Heat must be kept in at both sides of an incubator's chamber, which can run 60 K above the room; with two pieces in each incubator, 4,000 are needed a year. Each lies against a heating mat that reaches 90 °C and whose outer face is 230.5 mm from the chamber's middle, and it also covers the ends of the 50 mm boards above and below, 671.5 mm from the top of one to the underside of the other. From front to back there are 469 mm between a post on the cabinet's frame and the chamber's back plate, and the finished chamber has to slide into the cabinet between flanges 295 mm either side of the middle; the piece carries no load but should back the mat firmly.

The piece has to insulate and also press evenly on the mat, so I choose rigid polyisocyanurate board rather than wool. It stands the mat's 90 °C. A plain rectangle cut from 50 mm board needs no tool.

With 60 K across it, the board loses 0.025 x 0.466 x 0.670 / 0.05 x 60 = 9.4 W. Half the thickness would double that. There is 64.5 mm between the mat and the line of the cabinet's flanges, so a 75 mm board wouldn't go in. At 50 mm, 14.5 mm is left for sliding the chamber past.

The board is 670 mm high, so it covers the other boards' ends to within 1.5 mm and can be glued to them. Together they make a jacket that holds the mat against the wall. It is 466 mm deep, 3 mm less than the space between post and back plate. With no holes or handed edges, the same piece fits either side.

CAD program (CadQuery, mm):

```python
"""Side insulation."""

import cadquery as cq

SHEET = 1
ROOM_H = 568
ROOM_D = 480
LAGGING = 50
LAG_D = ROOM_D - 14
SIDE_LAGGING = (LAG_D, ROOM_H + 2 * (SHEET + LAGGING), LAGGING)


result = cq.Workplane("XY").box(*SIDE_LAGGING, centered=(True, True, False))
```
